The rear wall of a tracked machine's hull also carries the rear power unit, about 6 t. Please design that wall; we build 4 a year.

It stands between two thick side plates, 1,140 mm apart, that hold the track drives, and it must keep them square to each other. The hull is 870 high there.

Four pairs of lugs are welded to its rear face, centred 515 to each side of the middle, at 260 and 670 above the hull's bottom. Each pair has a foot 180 high. On rough ground the upper pairs pull rearward and the lower ones push forward, with up to 150 kN each.

An oil suction hose, 62 outside, passes 220 right of the middle, seen from the front, and 790 up. It slopes a little and needs a rubber lining. Mud and water splash the outside.

The wall is a single S355 plate, 1,140 x 870, cut out and welded to both sides of the hull over its whole height. In that way it closes the hull into a box and keeps the track drives in line.

The lugs set its thickness. Their centres lie 55 mm from the side plates, so 150 kN bends the wall by 150 x 55 = 8.25 kNm. If the load spreads at 45° from the 180 mm foot, 290 mm of plate carries it. At 30 mm thickness that is 190 MPa. A 20 mm plate would see 427, past the yield of S355.

There is one hole, 110 in diameter, for the hose. It leaves room for the rubber lining and for the slope. It lies high and toward the middle, away from the lugs and their welds, so it takes nothing from the loaded strips at the sides.

CAD program (build123d, mm):

```python
"""Hull stern, seen from the front: x from the middle, y up from the hull's bottom. The lugs go on the face at z = 0."""

import functools
from build123d import *

HULL_X = 600
HULL_T = 30
HULL_BOTTOM = 300
HULL_TOP = 1170
HULL_IN = HULL_X - HULL_T
TANK_AT = (620, 6110)
OIL_FRONT_OUTLET = (-400, 70)
SUCTION_HOLE_D = 110
STERN_HOLE = (TANK_AT[0] + OIL_FRONT_OUTLET[0], 1090)


def piece(build):
    """Builds a piece once, and gives it its name."""
    @functools.cache
    @functools.wraps(build)
    def once():
        part = build()
        part.label = build.__name__.removeprefix("make_").replace("_", " ").capitalize()
        return part
    return once


FOOT = (Align.CENTER, Align.MIN)


def holes(points, d, plane=Plane.XY, depth=None):
    """Holes square to a plane: through everything, or so deep under it."""
    with Locations(plane), Locations(*points):
        Hole(d / 2, depth)


def from_corner(points, y, z):
    return [(u - y, v - z) for u, v in points]


@piece
def make_hull_stern():
    with BuildPart() as part:
        with BuildSketch():
            Rectangle(2 * HULL_IN, HULL_TOP - HULL_BOTTOM, align=FOOT)
        extrude(amount=HULL_T)
        holes(from_corner([STERN_HOLE], 0, HULL_BOTTOM), SUCTION_HOLE_D)
    return part.part


result = make_hull_stern()
```
